A magnetic ring reports the output angle of a robot's wrist joint. This part carries the ring on the end of a thin steel tube.

- Ring: 34.5 mm outside, 19.5 mm bore, 1.5 mm thick, bonded on. Its magnetised front face is the datum.
- A sensor chip stands 0.4 mm in front of that face. Nothing may stand out past the face, and the gap must be adjustable at assembly.
- Tube: 9.98 mm across, ending 4.5 mm behind the datum.
- A circuit board lies 6.7 mm behind the datum. A cable tie round the board stands 1 mm out of its front.
- The part must come off again for service, and must not disturb the magnetic field.
- It turns at 30 rpm at most, with next to no torque. Run-out shows up as angle error.

We need 300 a year.

The gap has to be set and the hub has to come off, so neither a press fit nor glue will do on the tube. I use a sliding bore of 10 mm and two M2 set screws, 90° apart. They push the hub to one side, so the play is kept to 0.01 mm on the radius.

A pilot 19.48 mm across centres the ring, and a shoulder 24.5 mm across backs it over 2.5 mm of its width. The pilot is as long as the ring is thick, so the two faces lie flush and nothing reaches toward the chip.

The hub is 4.5 mm long, level with the tube's end, 2.2 mm clear of the board and 1.2 mm clear of the tie. The set screws sit 3 mm behind the face, in the middle of the thick collar. 6061 is non-magnetic and turns easily, with bore and pilot cut in one clamping so that they run true.

The part in OpenSCAD (millimetres):

```openscad
// Small output encoder hub.

$fn = 96;

EDGE = 0.3;  // broken edge
fine_edge = 0.2;

tube_seat_r = 5;  // for a sealed 6700 bearing, 10 x 15 x 4
scale_r = 17.25;
output_hub_long = 4.5;
set_m = 2;

SCALE_WIDE = 7.5;
SCALE_THICK = 1.5;
SET_AT = [90, 180];
COLLAR_WALL = 7.5;
HUB_PLAY = 0.01;  // off the pilot's radius, in the ring's bore
scale_bore_r = scale_r - SCALE_WIDE;

// Bore and collar radius, length, and the set screws' level; z runs from the ring's face.
bore = tube_seat_r;
collar = min(bore + COLLAR_WALL, scale_bore_r + 2.5);
long = output_hub_long;
set_z = long - set_m / 2 - 0.5;

pilot = scale_bore_r - HUB_PLAY;
eps = 0.1;


module encoder_hub_profile() {
    polygon([
        [bore + EDGE, 0],
        [pilot - fine_edge, 0],
        [pilot, fine_edge],
        [pilot, SCALE_THICK],
        [collar, SCALE_THICK],
        [collar, long - fine_edge],
        [collar - fine_edge, long],
        [bore + fine_edge, long],
        [bore, long - fine_edge],
        [bore, EDGE]
    ]);
}


// Holes that go from the collar toward the axis.
module set_screws() {
    for (a = SET_AT)
        rotate([0, 0, a])
            translate([bore - 1, 0, set_z])
                rotate([0, 90, 0])
                    cylinder(d = set_m, h = collar - bore + 1 + eps);
}


difference() {
    rotate_extrude() encoder_hub_profile();
    set_screws();
}
```
